Design one piece that gives a pipette's control panel its four arrow keys and two soft keys. Datum: board surface z = 0, centre of the arrow cross x = y = 0.

Switches 1.9 mm high stand 7.5 mm out on each arrow, at (±14.5, 9.2), and at (±12.8, -9.4) under two separate hard keys, which this piece must also lift. Switches move 0.25 mm; a press should take 1.5 to 3 N.

The panel's openings run 0.2 mm outside these outlines, with rounded corners: arrow (0, 1.6), (±5.2, 10.4), (0, 11.6), repeated every 90°; soft key (±9.3, 11.7), (±11.6, 6), (±19.6, 8.6), (±20.6, 11.5). The hard keys, which eject the tips, rest on this piece with a flange 0.7 mm outside their own outline: (±3.6, -15.8), (±6.2, -18), (±13, -14.2), (±17.8, -8), (±20.5, -1.7), (±16.2, -0.6), (±11.8, -6.4). Collars round the openings end at z = 2.75. The panel's face is at z = 7.5, falling 3 mm from y = 16 to -24.5. The board's edge runs through (±22, 7), (±18.6, -6), (±12.5, -14.5) and (±5.5, -17.9), and the display starts at y = 17.4. Two of the panel's screw bosses, 4.4 mm across, stand on the board at (±17.6, 3.4).

Gloved fingers and ethanol touch it; 4,000 a year.

Six keys that spring back by themselves are simplest as one silicone moulding, which also seals the gaps round them against wiping.

A web 0.6 mm thick joins the keys, with its top at z = 2.75, where the panel's collars hold it down. Its underside is 0.25 mm above the switches, so no switch is held pressed. A full press is 0.5 mm: the gap plus the switch's own travel.

A rim 1 mm wide stands on the board and carries the web. It is left out under the two hard keys, so that the web can bend there and lift them.

The keys fill the outlines with 0.2 mm of play and follow the falling face, 2.1 mm proud of it throughout, with edges rounded by 0.6 mm for gloved fingers. The piece is pressed from a weighed charge, and the mould parts at the web, where a thin flash does no harm.

The part in CadQuery (millimetres):

```python
"""Keymat. Six keys on a thin web, whose rim stands on the board; the web also lifts the two eject keys, under which the rim is left out.

Here z = 0 is the panel's face at the display: the board surface lies at z = -7.5, and the centre of the arrow cross at y = -21."""

from math import radians, tan
import cadquery as cq

DRAFT = 0.7
PLAN = [(0, -43.5), (9, -41.7), (16.6, -36.2), (22, -27), (25, -14), (26.5, 5), (27, 25), (26.7, 42), (25.7, 50), (23, 54.8), (18, 57), (9, 58.2), (0, 58.5)]
FACE_BEND = -5
FACE_DROP = 3
BOARD_Z, BOARD_T, SWITCH_H, KEY_GAP, MAT_T = -8.7, 1.2, 1.9, 0.25, 0.6
MAT_TOP = BOARD_Z + BOARD_T + SWITCH_H + KEY_GAP + MAT_T
CROSS_Y = -21
KEY_RISE = 2.1
KEY_R = 1.2
ARROW_KEY = [(0, 1.6), (5.2, 10.4), (0, 11.6), (-5.2, 10.4)]
SOFT_KEY = [(9.3, -9.3), (11.6, -15), (19.6, -12.4), (20.6, -9.5)]
EJECT_KEY = [(3.6, -36.8), (6.2, -39), (13, -35.2), (17.8, -29), (20.5, -22.7), (16.2, -21.6), (11.8, -27.4)]


def both_sides(points):
    return [*points, *((-x, y) for x, y in reversed(points) if x)]


def under_face(rise):
    """All that lies below the face, lifted by rise: flat at the screen, falling toward the nose."""
    low = PLAN[0][1] - 2
    return (
        cq.Workplane("YZ", origin=(-30, 0, 0))
        .moveTo(62, rise)
        .lineTo(FACE_BEND, rise)
        .tangentArcPoint((low, rise - FACE_DROP), relative=False)
        .lineTo(low, -12)
        .lineTo(62, -12)
        .close()
        .extrude(60)
    )


def key_prism(points, side, z0, z1, grow=0):
    """A key's outline, grown, from z0 to z1; it narrows that way by the draft."""
    def rim(z, by):
        outline = cq.Wire.makePolygon([(side * x, y, z) for x, y in points[::side]], close=True)
        wire = outline.offset2D(by - 0.01, "intersection")[0]
        return wire.fillet2D(max(KEY_R + by, 0.3), wire.Vertices())

    return cq.Solid.makeLoft([rim(z0, grow), rim(z1, grow - abs(z1 - z0) * tan(radians(DRAFT)))], True)


def grey_keys(*sizes):
    arrow = key_prism(ARROW_KEY, 1, *sizes)
    return [
        *(arrow.moved(cq.Location((0, CROSS_Y, 0), (0, 0, 1), turn)) for turn in (0, 90, 180, 270)),
        *(key_prism(SOFT_KEY, side, *sizes) for side in (1, -1)),
    ]


def eject_keys(*sizes):
    return [key_prism(EJECT_KEY, side, *sizes) for side in (1, -1)]


def mat_block(z0, z1, inset=0):
    outline = both_sides([(5.5, -38.9), (12.5, -35.5), (18.6, -27), (19.8, -21.3), (15, -20.3), (15, -15.4), (21.6, -14.4), (21.6, -5.6)])
    face = cq.Workplane("XY", origin=(0, 0, z0)).polyline(outline).close()
    if inset:
        face = face.offset2D(-inset, "intersection")
    return face.extrude(z1 - z0)


mat = (
    cq.Workplane(obj=cq.Compound.makeCompound(grey_keys(MAT_TOP, 3)))
    .intersect(under_face(KEY_RISE))
    .faces("%CYLINDER")
    .edges()
    .fillet(0.6)
    .union(mat_block(BOARD_Z + BOARD_T, MAT_TOP))
    .cut(mat_block(BOARD_Z, MAT_TOP - MAT_T, 1))
)
for key in eject_keys(BOARD_Z, MAT_TOP - MAT_T, 1.8):
    mat = mat.cut(cq.Workplane(obj=key))

result = mat
```
